Behind the electronics of a small aircraft, a cross plate keeps the two sides of the inner frame apart and square.

Positions in mm from the centre line (x) and wing plane (z):
- The frame sides have their inner faces at x = ±80. They are 3 thick, start at z = -38, and each has a slot 30 high centred on z = -4.
- A floor (z = -38 to -35) and a tray (z = 13 to 16), both 160 wide, butt against the front face.
- Leads to the tail cross on the centre line. Keep 30 of width clear above z = 20.
- When the parachute opens, the harness squeezes the sides together with up to 60 N.
- The plate may not rise above z = 31.
- Keep it light.
- Yearly need: 1,000.

The plate mainly works as a strut, so 3 mm plywood, laser cut, is enough. It is 160 mm wide and 68 mm high, from z = -38 to 30. A 30 mm tab on each side fills the slot in the frame side, sets the height and gives a glued joint. The shoulders above and below the tabs bear on the frame sides and set the spacing.

A rounded notch, 32 mm wide and 12 mm deep, clears the tail leads in the top edge.

Two windows of 50 x 28 mm save about 5 g. They lie between floor and tray, so both of those still meet wood along their edges. At the windows, strips 10 mm high below and 30 mm above remain. Together they have 120 mm², so 60 N gives 0.5 MPa. The windows' corners are rounded by 8 mm so that a crack has no sharp place to start.

The part in CadQuery (millimetres):

```python
"""Rear former, drawn flat: y is the height above the wing plane (the brief's z), and the thickness runs aft along z from the front face at z = 0."""

import cadquery as cq

SIDES = (1, -1)  # starboard, port
PLY = 3
FRAME_X = 80
FRAME_LOW = -38
FRAME_HIGH = 30
TAB = 30
FORMER_TAB_Z = -4


def former_blank():
    frame = (
        cq.Workplane("XY")
        .center(0, (FRAME_LOW + FRAME_HIGH) / 2)
        .rect(2 * FRAME_X, FRAME_HIGH - FRAME_LOW)
        .extrude(PLY)
    )
    tabs = (
        cq.Workplane("XY")
        .center(0, FORMER_TAB_Z)
        .rect(2 * (FRAME_X + PLY), TAB)
        .extrude(PLY)
    )
    return frame.union(tabs)


def make_rear_former():
    # way for the tail leads
    notch = (
        cq.Workplane("XY")
        .center(0, FRAME_HIGH)
        .rect(32, 24)
        .extrude(PLY)
        .edges("|Z")
        .fillet(4)
    )
    windows = (
        cq.Workplane("XY")
        .pushPoints([(side * 42, -14) for side in SIDES])
        .rect(50, 28)
        .extrude(PLY)
        .edges("|Z")
        .fillet(8)
    )
    return former_blank().cut(notch).cut(windows)


result = make_rear_former()
```
